Needed: a removable floor panel for the strip between the front wall and the nearer cart rail of a wet blasting chamber. It lets slurry through to the hopper and keeps dropped parts out.
- Datum: the front wall's inner face, at the height of the supports.
- The rail's side stands at y = 238; the side walls are 1036 mm apart.
- Supports: a ledge from y = 0 to 30, and a beam's flange from y = 218 to the rail.
- The panel must not fall off either support, however it is pushed.
- About 130 l/min of slurry with fine glass beads returns through the whole floor.
- A hand may lean on it with 200 N, spread over 90 mm.
- It is lifted out by hand for cleaning, without tools.
- One per cabinet, 50 a year.

The panel only spans the 188 mm between ledge and beam, so a flat sheet will do. It is 3 mm 304, laser cut and passivated. Beads would wear paint off, and there is no fold to trap them.

It measures 1028 x 230 mm and lies loose. Pushed against the wall it still has 12 mm on the beam; pushed against the rail, 22 mm on the ledge. It therefore needs no fixing.

Two rows of 31 slots, each 80 x 8 mm, drain it. Their open area is 0.039 m², so even the whole 130 l/min would pass at only 0.06 m/s. The slots point from support to support and leave bars 24 mm wide. A hand rests on about three of them. With the hand at mid-span, 100 N x 83 mm = 8.3 N m acts on 108 mm³ at the slots' ends, which is 77 MPa.

The panel weighs about 4.8 kg, which one person can lift. The slots are 8 mm wide and the gaps round the panel at most 8 mm, too narrow for a finger. It therefore has two bows of 6 mm 304 rod to lift it by, each 100 mm wide and 40 mm high inside. They are welded upright on the 20 mm strip between the two rows, 250 mm to either side of the panel's middle, before it is passivated. They cover no slot and open no wider gap, so dropped parts stay out. A hand that leans on a bow puts 100 N on each foot. Even if a single bar carried that, 50 N x 83 mm = 4.15 N m on 36 mm³ would be 115 MPa, and 304 bears 210 MPa before it yields.

CAD program (FreeCAD, mm):

```python
"""Front floor.

The origin is the middle of the underside, 121 mm from the front wall's inner face when the panel lies 6 mm off that wall; y points to the rail.
"""

import FreeCAD as App
import Part
from FreeCAD import Vector

PLATE = 3  # the panel's thickness
FLOOR_L, FLOOR_SLOT, FLOOR_PITCH = 1028, (80, 8), (100, 32)
SIDE_FLOOR_FROM = 282
SIDE_FLOOR_TO = 512
rows = 2
shift = 0
BOW_ROD, BOW_W, BOW_H = 6, 100, 40  # the bows to lift it by: their rod, and their width and height inside
BOW_BEND, BOW_AT = 12, 250  # the bends' radius at the rod's middle, and how far each bow is from the panel's middle

width = SIDE_FLOOR_TO - SIDE_FLOOR_FROM
plate = Part.makeBox(FLOOR_L, width, PLATE, Vector(-FLOOR_L / 2, -width / 2, 0))
corners = [e for e in plate.Edges if e.BoundBox.ZLength > PLATE / 2]
plate = plate.makeFillet(5, corners)

# one slot, long side along y, centred on the origin
r = FLOOR_SLOT[1] / 2
h = FLOOR_SLOT[0] / 2 - r
outline = Part.Wire([
    Part.LineSegment(Vector(r, -h, 0), Vector(r, h, 0)).toShape(),
    Part.Arc(Vector(r, h, 0), Vector(0, h + r, 0), Vector(-r, h, 0)).toShape(),
    Part.LineSegment(Vector(-r, h, 0), Vector(-r, -h, 0)).toShape(),
    Part.Arc(Vector(-r, -h, 0), Vector(0, -h - r, 0), Vector(r, -h, 0)).toShape(),
])
slot = Part.Face(outline).extrude(Vector(0, 0, PLATE))

columns = FLOOR_L // FLOOR_PITCH[1] - 1
slots = []
for i in range(columns):
    for j in range(rows):
        x = (i - (columns - 1) / 2) * FLOOR_PITCH[1]
        y = (j - (rows - 1) / 2) * FLOOR_PITCH[0] + shift
        slots.append(slot.translated(Vector(x, y, 0)))

# one bow, its feet on the strip between the two rows
half = (BOW_W + BOW_ROD) / 2
top = PLATE + BOW_H + BOW_ROD / 2
knee = top - BOW_BEND
d = BOW_BEND * (1 - 0.5 ** 0.5)  # from a bend's middle to the lines of its legs
path = Part.Wire([
    Part.LineSegment(Vector(-half, 0, PLATE), Vector(-half, 0, knee)).toShape(),
    Part.Arc(Vector(-half, 0, knee), Vector(d - half, 0, top - d), Vector(BOW_BEND - half, 0, top)).toShape(),
    Part.LineSegment(Vector(BOW_BEND - half, 0, top), Vector(half - BOW_BEND, 0, top)).toShape(),
    Part.Arc(Vector(half - BOW_BEND, 0, top), Vector(half - d, 0, top - d), Vector(half, 0, knee)).toShape(),
    Part.LineSegment(Vector(half, 0, knee), Vector(half, 0, PLATE)).toShape(),
])
section = Part.Wire([Part.makeCircle(BOW_ROD / 2, Vector(-half, 0, PLATE))])
bow = path.makePipeShell([section], True)
for x in (-BOW_AT, BOW_AT):
    plate = plate.fuse(bow.translated(Vector(x, 0, 0)))  # welded on

result = plate.cut(Part.makeCompound(slots))
Part.show(result)
```
